Halfway up the column of a brass desk lamp sits a round ornament, threaded like a bead on a 10 mm steel pipe. A turned spool stands below it and another above, each meeting it with a flat face 22 mm across. The pipe's nut squeezes all three together, and the joint also passes the bending from the lamp's arm, up to about 5.6 N m, at which the lamp tips over. It is polished, handled now and then, and used in dry rooms. It may be up to 60 mm across and 45 mm high. Yearly need: 2,000.

This piece is an ornament and a strut at once. Two thin shells would save brass, but they would need a soldered seam and an inner tube to take the squeeze. A solid turning in C360 bar carries the load from face to face and polishes without a joint. It weighs about 0.5 kg.

It is 53 mm across and 40 mm high. The flat ends are 22 mm across to match the spools, so the outline runs on without a step. The bore is 10.3 mm, an easy slip over the pipe.

The sides curve at 24 mm radius up to a plain band 5 mm wide at the middle. A round groove 1.5 mm wide marks each edge of the band. All of it can be reached by ordinary turning tools.

The part in CadQuery (millimetres):

```python
"""Column ball."""

import cadquery as cq

PIPE_HOLE = 10.3
BALL_H = 40
SEAT_D = 22
BALL_D, BALL_CURVE, BAND_W, BAND_GROOVE = 53, 24, 5, 1.5

r, seat, bore, band = BALL_D / 2, SEAT_D / 2, PIPE_HOLE / 2, BAND_W / 2

ball = (
    cq.Workplane("XZ")
    .moveTo(bore, -BALL_H / 2)
    .lineTo(seat, -BALL_H / 2)
    .radiusArc((r, -band), -BALL_CURVE)
    .lineTo(r, band)
    .radiusArc((seat, BALL_H / 2), -BALL_CURVE)
    .lineTo(bore, BALL_H / 2)
    .close()
    .revolve(360, (0, 0, 0), (0, 1, 0))
)

for z in (-band, band):
    groove = cq.Solid.makeTorus(r, BAND_GROOVE / 2, cq.Vector(0, 0, z), cq.Vector(0, 0, 1))
    ball = ball.cut(cq.Workplane(obj=groove))

result = ball
```
